Core wanted for an all-moving tailplane on a hand-launched drone. It gives the surface its shape, at least 0.045 square metres of it, under thin covers.

Origin: the pivot axis for x (forward) and y (left), the flat underside for z.

- The pivot's cradle is 32 mm wide, and its pin reaches out to y = 17.6. Both need free room from x = -18 forward.
- A root block, 26 long and 31 wide, sits behind that, from x = -18.2 to -44.2, and is as high as the surface.
- A carbon rod, 3 x 400 mm, runs across at x = -33, z = 2.5, through the block.
- The control horn passes over the left half at z = 13.2, within 6 mm of the pivot axis and out to y = 26.5.

Air load: 12 N in all, at full deflection and 81 km/h. In normal flight the servo should feel almost no moment. People grip it by the middle to pull it off. Weight this far aft hurts the balance. 400 a year.

I rout it from foam, as a flat-bottomed section 9% thick. With a span of 436 mm and a chord of about 141 mm in the middle and 95 at the tips, it has about 0.050 m² after the notch. At the middle it is 13 mm thick, and it thins outward, so it passes under the horn.

The leading edge lies 28 mm ahead of the pivot. That puts the quarter point of the mean chord about 2 mm from the axis, so in normal flight the lift hardly turns it. The flat-bottomed section also has a nose-down moment of its own, whatever the lift. With a coefficient of about 0.045 for so short a span, that is 0.045 x 100 Pa x 0.050 m² x 0.12 m = 0.027 N m at the cruise of 46 km/h. This load is steady. The servo is rated for 0.21 N m at the pivot, a third of its peak, so it feels about an eighth of its rating.

A notch 36 mm wide clears the cradle by 2 mm on each side and the pin's end by 0.4. Behind it a pocket right through takes the root block, and a groove 3.1 mm wide and 4 deep takes the rod from below.

Five flutes in each half lighten it, from y = 25 to 213, with a roof of about 1.5 mm. Their ends are closed. Between them, where the hand pulls, the foam stays solid round the block.

The part in build123d (millimetres):

```python
"""Stabilator core. Its middle, between the flutes of the two halves, is solid foam round the root block, where the hand takes it."""

from build123d import *

BOND = 0.1  # glue line
AEROFOIL = [(0, 0.24), (0.0125, 0.43), (0.05, 0.66), (0.1, 0.81), (0.2, 0.96), (0.3, 1), (0.45, 0.94), (0.6, 0.79), (0.8, 0.46), (1, 0.06)]  # parts of chord and thickness
NOSE_RUN = 0.06  # part of the chord before the flat underside begins
FLUTE_R, FLUTE_RUN_OUT = 5.1, 10
STAB_HALF = 218
STAB_NOSE = 28
STAB_CHORD = 144
STAB_TIP_CHORD = 95
STAB_THICK = 0.09
STAB_APEX_R = 100
STAB_FLUTE_Y, STAB_FLUTE_R = (25, 213), 3  # the flutes' closed ends, from y to y, and the radius of their corners
STAB_ROOT_FLUTES = [(-88, -63, 3, 7), (-61, -36, 7.5, 10), (-30, -16, 10.5, 11), (-14, 0, 11, 10.5), (2, 19, 10, 7.5)]
STAB_TIP_FLUTES = [(-54, -46, 1.5, 3), (-44, -36, 3, 4.5), (-30, -13, 5, 6.5), (-11, 6, 7, 7), (8, 21, 7, 5)]
NOTCH_HALF, NOTCH_X, NOTCH_R = 18, -18.2, 2.5
ROOT_BLOCK = (26, 31, 13.2)
STAB_SPAR, STAB_SPAR_X, STAB_SPAR_Z = (3, 400), -33, 2.5


def spanwise(y):
    """The plane across the span at y, with x forward and its own y up."""
    return Plane.XZ.offset(-y)


def mirrored(shape):
    with BuildPart() as other:
        add(shape.mirror(Plane.XZ))
    return other.part


def upper_side(chord, thick, nose, grow=0):
    """The top of a section from its leading edge at x = nose, or a line so much outside it."""
    ends = dict(tangents=((0, 1), (-1, -2.1 * thick)), tangent_scalars=(1, 1))
    with BuildLine():
        side = Spline([(nose - f * chord, h * thick * chord) for f, h in AEROFOIL], **ends)
        if grow:
            side = Spline([side @ u + (side % u).rotate(Axis.Z, -90) * grow for u in ((k / 16) ** 2 for k in range(17))], **ends)
    return side


def under_nose(chord, tip):
    """The points that shape the leading edge's underside, from the flat to the tip."""
    return (tip.X - NOSE_RUN * chord, 0), (tip.X - 0.2 * NOSE_RUN * chord, 0), (tip.X, 0.3 * tip.Y), tip


def aerofoil(chord, thick, nose, y):
    """A flat-bottomed section at y."""
    top = upper_side(chord, thick, nose)
    chin = under_nose(chord, top @ 0)
    with BuildSketch(spanwise(y)) as section:
        with BuildLine():
            add(top)
            Polyline(top @ 1, (nose - chord, 0), chin[0])
            Bezier(*chin)
        make_face()
    return section.sketch


def flute(sizes, y, radius=FLUTE_R):
    rear, front, rear_depth, front_depth = sizes
    with BuildSketch(spanwise(y)) as section:
        Polygon((rear, -FLUTE_RUN_OUT), (front, -FLUTE_RUN_OUT), (front, front_depth), (rear, rear_depth), align=None)
        if radius:
            fillet(section.vertices().sort_by(Axis.Y)[-2:], radius)
    return section.sketch


def stabilator_plan():
    tip, apex = STAB_NOSE - STAB_TIP_CHORD, STAB_NOSE - STAB_CHORD
    with BuildSketch() as plan:
        Polygon((STAB_NOSE + 1, STAB_HALF), (tip, STAB_HALF), (apex, 0), (tip, -STAB_HALF), (STAB_NOSE + 1, -STAB_HALF), align=None)
        fillet(plan.vertices().sort_by(Axis.X)[0], STAB_APEX_R)
        with Locations((NOTCH_X + STAB_CHORD / 2, 0)):
            RectangleRounded(STAB_CHORD, 2 * NOTCH_HALF, NOTCH_R, mode=Mode.SUBTRACT)
    return plan.sketch


def stabilator_body():
    with BuildPart() as body:
        loft([aerofoil(chord, STAB_THICK, STAB_NOSE, y) for chord, y in ((STAB_TIP_CHORD, -STAB_HALF), (STAB_CHORD, 0), (STAB_TIP_CHORD, STAB_HALF))], ruled=True)
    return body.part


def root_bed():
    with BuildSketch() as bed:
        with Locations((NOTCH_X, 0)):
            RectangleRounded(2 * (ROOT_BLOCK[0] + BOND), ROOT_BLOCK[1] + 2 * BOND, NOTCH_R)
    return bed.sketch


def stabilator_groove():
    with BuildSketch() as groove:
        with Locations((STAB_SPAR_X, 0)):
            SlotCenterToCenter(STAB_SPAR[1], STAB_SPAR[0] + BOND, rotation=90)
    return groove.sketch


def closed_flute(inner, outer):
    with BuildPart() as room:
        loft([flute(sizes, y, 0) for sizes, y in zip((inner, outer), STAB_FLUTE_Y)], ruled=True)
        fillet(room.edges() - room.faces().sort_by(Axis.Z)[0].edges(), STAB_FLUTE_R)
    return room.part


with BuildPart() as core:
    add(stabilator_body())
    extrude(stabilator_plan(), STAB_CHORD, both=True, mode=Mode.INTERSECT)
    for room in map(closed_flute, STAB_ROOT_FLUTES, STAB_TIP_FLUTES):
        add([room, mirrored(room)], mode=Mode.SUBTRACT)
    extrude(root_bed(), ROOT_BLOCK[2], mode=Mode.SUBTRACT)
    extrude(stabilator_groove(), STAB_SPAR_Z + STAB_SPAR[0] / 2, mode=Mode.SUBTRACT)

result = core.part
```
